This propeller drives an underwater vehicle ahead when it turns anticlockwise, seen from astern, at 2,200 rpm. It takes 1.7 N m and gives about 108 N; a magnetic coupling limits jams to 4.3 N m. Its hub has a seat 50 mm across, which runs 28 mm forward from the hub's rear face to a 58 mm shoulder. Behind that face stands a boss, 24.9 across and 6 long, followed by a 24 mm bearing that must stay in place when the propeller comes off. The boss also centres a cap behind the propeller. The hub is anodised aluminium, and a magnesium anode on that cap guards it. The rear face has three M4 threads on a 38 mm circle and, midway between them, 3.4 mm rinsing holes on a 36 mm circle. The nozzle's bore is 121.6 mm. Expect grit and fishing line; 12 a year.

Twisted blades in a metal that shrugs off grit and wire point to investment casting in stainless 316. At 12 a year the patterns can be printed, so no die is needed. In salt water bare stainless eats into an aluminium hub wherever its anodising is scratched, so the cap's anode has to be renewed before it is used up.

Three left-handed blades of 120 mm pitch reach a diameter of 119.6, which leaves 1 mm to the nozzle. They thin from about 3.5 mm at the root to 2.1 at the tip. A blade's 36 N, acting 13 mm outside the hub, bends the root with only about 5 MPa, so the thickness is there for knocks.

The hub is a cup, 58 mm across, that slips over the seat with 0.6 mm of play. A 25 mm reamed bore centres it on the boss and passes over the bearing. The rear web is 4 mm thick, which leaves 2 mm of the boss for the cap. Three 4.5 mm holes take the screws, and three of 3.4 carry on the rinsing holes.

The part in build123d (millimetres):

```python
"""Left propeller: z points astern along the shaft, and the hub's rear face lies on z = 98."""

import math
from build123d import *

CLEAR = {3: 3.4, 4: 4.5, 5: 5.5, 6: 6.6, 8: 9}
THRUST_BEARING = (10, 24, 9)  # bearing 51100
HUB_D = 58
HUB_STEP = 70
HUB_SEAT_D = 50
HUB_BACK = 98
HUB_PCD = 38
RINSE_PCD = 36
HUB_BOSS_D = THRUST_BEARING[1] + 1  # the propeller draws off over the astern bearing, which stays preloaded
PROP_D, PROP_PITCH, PROP_BLADE_Z, PROP_BLADE_T, PROP_WEB = 120, 120, (73, 99), 3, 4
X, Y, Z = Vector(1, 0, 0), Vector(0, 1, 0), Vector(0, 0, 1)
DOWN = (Align.CENTER, Align.CENTER, Align.MAX)


def axis(origin, way=Z, across=None):
    """A place whose z axis points along way."""
    return Location(Plane(origin, x_dir=across or (Y if abs(Vector(way).X) > 0.9 else X), z_dir=way))


def polar(radius, angle):
    return radius * math.cos(math.radians(angle)), radius * math.sin(math.radians(angle))


def circle_of(radius, count, z=0, start=0, way=Z):
    return [axis((*polar(radius, start + k * 360 / count), z), way) for k in range(count)]


def half(*corners):
    """Half section of a turned piece from corners (diameter, z) or (diameter, z, chamfer)."""
    spots = [Vector(c[0] / 2, c[1]) for c in corners]
    points = []
    for k, corner in enumerate(corners):
        beside = (spots[k - 1], spots[(k + 1) % len(spots)])
        points += [spots[k] + (other - spots[k]).normalized() * corner[2] for other in beside] if len(corner) > 2 else [spots[k]]
    with BuildSketch(Plane.XZ) as section:
        with BuildLine():
            Polyline(points, close=True)
        make_face()
    return section.sketch


def drilled(places, d, depth):
    with Locations(*places):
        Cylinder(d / 2, depth, align=DOWN, mode=Mode.SUBTRACT)


BLADE_SLICES = ((0, 0.82, 0.6), (0.15, 0.95, 0.82), (0.3, 0.995, 0.95), (0.5, 1, 1), (0.7, 0.995, 0.95), (0.85, 0.96, 0.82), (1, 0.85, 0.6))  # along, radius, thickness


def blade_plane(share, heights, pitch):
    """Through the axis, so far along the blade's helix; x points outward and y along the axis."""
    rise = heights[1] - heights[0]
    return Plane(Pos(0, 0, heights[0] + share * rise) * Rot(0, 0, 360 * (share - 0.5) * rise / pitch) * Plane.XZ.location)


def blade(hub, diameter, pitch, heights, thickness):
    """One blade of constant pitch, lofted through radial slices; a negative pitch is left-handed."""
    with BuildPart() as foil:
        for share, reach, full in BLADE_SLICES:
            root, tip = hub / 2 - 2, diameter / 2 * reach - 0.2
            near_w, far_w = (full * t / 2 * math.hypot(1, pitch / (2 * math.pi * r)) for r, t in ((root, 1.2 * thickness), (tip, 0.7 * thickness)))
            with BuildSketch(blade_plane(share, heights, pitch)):
                Polygon((root, -near_w), (tip, -far_w), (tip, far_w), (root, near_w), align=None)
        loft()
    return foil.part


hand = -1
holes = True

end = HUB_BACK + PROP_WEB
with BuildPart() as propeller:
    revolve(half((HUB_SEAT_D + 0.6, HUB_STEP + 0.5), (HUB_D, HUB_STEP + 0.5), (HUB_D, end, 2), (HUB_BOSS_D, end), (HUB_BOSS_D, HUB_BACK), (HUB_SEAT_D + 0.6, HUB_BACK, 0.8)), Axis.Z)
    with PolarLocations(0, 3, 60):
        add(blade(HUB_D, PROP_D, hand * PROP_PITCH, PROP_BLADE_Z, PROP_BLADE_T))
    if holes:
        drilled(circle_of(HUB_PCD / 2, 3, end), CLEAR[4], PROP_WEB)
        drilled(circle_of(RINSE_PCD / 2, 3, end, 60), CLEAR[3], PROP_WEB)

result = propeller.part
```
